- One of two legs that hold a small quadcopter off the floor and fold in under its belly. 200,000 a year.
- Datum: the hinge axis, lengthwise, 35.6 mm above the floor and 24.5 from the craft's centre plane.
- Hinges: two lugs with outer faces 30.3 either side of mid-length. From each stands a fixed 2.5 mm steel pin, with 2.9 between the lug's face and the pin's head.
- Open, the leg splays 26° outward; it folds 116° inward, flat under the belly. The second leg to be folded comes to rest on the first, about 20° short.
- The body's flank can serve as a stop. Beside the lugs its face, carried down to the hinge's level, lies 3.8 inboard of the axis, and it leans outward 2.5° going up.
- Each lug's face has a shallow conical seat, 1.8 across and 0.35 deep, 5 from the axis, up and inward at 28° from vertical.
- The leg must stay open in flight and stay folded in a bag.
- Load: half of a 15 N push plus the craft's 1.3 N, about 8 N.

Staying put without a lock means friction at the pins and a click at the open end, so the leg must flex thousands of times without cracking. Polypropylene does that, and moulds cheaply.

I make one open loop, so a single piece gives both hinges and a foot 56 mm long. The band is 2.8 x 5.6 mm with 0.9 mm edge radii, and the foot's corners bend on 6 mm. The eyes are 2.44 mm on 2.5 mm pins, and this tightness holds the leg at any angle.

Each side runs 9 mm past its hinge as a heel, bevelled to lie on the flank. The craft's weight presses the heels there, so the pins needn't hold the splay. A pip on each heel, 1.6 mm across and 0.25 high, clicks into the lug's seat; the heel springs outward to let it pass. The mould parts in the loop's plane, with a side pin for each eye.

The model, in CadQuery:

```python
"""Leg. The loop lies in XY, hinge along y, foot toward +x."""

import math
import cadquery as cq

SEAM_Z = 57.5  # over the floor
BODY_HALF = 22.2
SIDE_R = 900
BELLY_DRAFT = 2.5
LEG_X, LEG_Z, LEG_SPLAY = 24.5, -21.9, 26
LEG_BAND, LEG_T, LEG_TOP, LEG_FOOT, LEG_BEND_R, LEG_EDGE_R = 5.6, 2.8, 33.1, 27.9, 6, 0.9
HINGE_D, HINGE_TIGHT = 2.5, 0.06  # headed pin, tight in the leg's eye
CLICK_X = 5
CLICK_D = 1.6
CLICK_H = 0.25
LEG_HEEL = 9
HEEL_PLAY = 0.05
LUG_Y = LEG_TOP - LEG_T


def tan(degrees):
    return math.tan(math.radians(degrees))


LEG_L = (SEAM_Z + LEG_Z - LEG_EDGE_R - (LEG_BAND / 2 - LEG_EDGE_R) * math.sin(math.radians(LEG_SPLAY))) / math.cos(math.radians(LEG_SPLAY)) + LEG_EDGE_R + 0.05
LEG_PLACE = cq.Location((LEG_X, 0, LEG_Z), (0, 1, 0), 90 - LEG_SPLAY)


def leg_eye(s, end=LEG_TOP + 1):
    """The hole for one hinge pin."""
    r = (HINGE_D - HINGE_TIGHT) / 2
    points = [(0, LUG_Y - 0.5), (r, LUG_Y - 0.5), (r, LEG_TOP - 0.3), (r + 0.2, LEG_TOP - 0.1), (r + 0.2, end), (0, end)]
    return cq.Workplane("XY").polyline([(x, s * y) for x, y in points]).close().revolve(360, (0, 0), (0, 1))


def ring(inset):
    """The loop's outline, moved inward by inset and running on past the heels."""
    top, foot, start = LEG_TOP - inset, LEG_FOOT - inset, -LEG_HEEL - inset
    points = [(start, -top), (5, -top), (LEG_L - inset, -foot), (LEG_L - inset, foot), (5, top), (start, top)]
    outline = cq.Wire.makePolygon([cq.Vector(x, y, 0) for x, y in points], close=True)
    for x, r in ((LEG_L - inset, LEG_BEND_R - inset), (5, 30 - inset)):
        outline = outline.fillet2D(r, [v for v in outline.Vertices() if abs(v.X - x) < 0.01])
    return outline


inside = cq.Workplane("XY").add(ring(LEG_T)).toPending().extrude(LEG_BAND / 2, taper=-1.5)
leg = (
    cq.Workplane("XY")
    .add(ring(0))
    .toPending()
    .extrude(LEG_BAND / 2, taper=1.5)
    .cut(inside)
    .mirror("XY", union=True)
    .faces("<Z or >Z")
    .edges()
    .fillet(LEG_EDGE_R)
)

# the heels are bevelled to lie on the body's flank, which stops the leg
flank = cq.Solid.makeCone(SIDE_R + LEG_Z * tan(BELLY_DRAFT), SIDE_R, -LEG_Z, cq.Vector(0, 0, LEG_Z))
flank = flank.moved(LEG_PLACE.inverse * cq.Location((BODY_HALF + HEEL_PLAY - SIDE_R, 0, 0)))
leg = leg.cut(cq.Workplane(obj=flank))

for s in (-1, 1):
    leg = leg.cut(leg_eye(s))

pip = (CLICK_D**2 / 4 + CLICK_H**2) / (2 * CLICK_H)
pips = cq.Workplane("XY").pushPoints([(-CLICK_X, s * (LUG_Y - CLICK_H + pip)) for s in (-1, 1)]).sphere(pip)
# the pip at -y is a cap that ends inside the lug, clear of the heel's bevel
pips = pips.cut(cq.Workplane("XY").box(4, 4, 4).translate((-CLICK_X, -LUG_Y - 0.3 - 2, 0)))
leg = leg.union(pips)

result = leg
```
